- Lines the hose passage through a robot's hand, so that grease stays in the gears and hoses stay dry.
- Datum: the rear face of the aluminium hand's back wall, distances forward. The wall is 5 mm thick and has a 40 mm hole; the part stays fixed in it.
- A gear wheel turns round the same axis at up to 880°/s. Its teeth reach back to 5.5 mm, outside a diameter of 51 mm. A lip seal 40 × 47 × 4 sits in its bore from 9.6 to 13.6 mm; beyond, the bore is 44 mm.
- At least 30 mm clear for hose and lead.
- The hand warms by up to 60 °C in work.
- Fitted from the front, before the wheel. It must not work out to the rear.
- 1,500 a year.

The seal wants a smooth 40 mm surface, and the passage wants all the room inside it. A 2.5 mm wall leaves 35 mm clear. With 2 mm, the taper that leads the seal on would meet the bore's broken edge in a knife edge; now the end keeps a face 0.5 mm wide. Aluminium would wear under the lip, so this is C45, turned from seamless tube. As bought it has less than 25 HRC, and a lip wants about 45, so the sleeve is induction-hardened to 45 to 55 HRC from 9 to 14 mm. It is then ground on the seat and where the seal runs, and blackened.

Aluminium grows more than steel: over 60 °C the hole opens by about 0.02 mm against the liner. The first 5 mm are therefore 40.08 mm across, and the press stays tight when warm.

A collar, 44 mm across and 2.5 thick, rests on the wall's inner face, so the liner cannot creep out to the rear. It ends 2.1 mm before the turning seal. The sleeve goes on to 18 mm, well past the seal, with 2 mm all round in the wheel's bore. A 0.8 mm chamfer on its end would be too short and steep to lead the lip on: it would start at 38.4 mm, and a lip for 40 mm wants a slope of 30° or less from about 37 mm. The last 3 mm therefore taper from 40 to 37 mm, a slope of 27°, and are polished, so the wheel goes on with its seal and needs no fitting sleeve. The taper begins 1.4 mm beyond the seal. Both edges of the liner's bore are broken for the hoses.

The model, in FreeCAD:

```python
"""Wrist liner."""

import FreeCAD as App
import Part
from FreeCAD import Vector


def chamfered(steps):
    """A turned profile from (diameter, z, chamfer if any) corners."""
    out = []
    for a, b, c in zip(steps[-1:] + steps, steps, steps[1:] + steps[:1]):
        toward = lambda p: (b[0] + 2 * b[2] * ((p[0] > b[0]) - (p[0] < b[0])), b[1] + b[2] * ((p[1] > b[1]) - (p[1] < b[1])))
        out += [toward(a), toward(c)] if len(b) > 2 else [b]
    return out


LINER_D = 40
LINER_FIT = LINER_D + 0.08  # stays tight when the aluminium is warm; the collar keeps it in
# Induction-hardened to 45 to 55 HRC from 9 to 14, where the seal runs; the taper on its end leads the seal's lip on
LINER = chamfered([(35, 0, 1), (LINER_FIT, 0, 0.4), (LINER_FIT, 5), (44, 5), (44, 7.5), (LINER_D, 7.5), (LINER_D, 15), (LINER_D - 3, 18), (35, 18, 0.5)])

points = [Vector(d / 2, 0, z) for d, z in LINER]
profile = Part.Face(Part.makePolygon(points + points[:1]))

result = profile.revolve(Vector(0, 0, 0), Vector(0, 0, 1), 360)
Part.show(result)
```
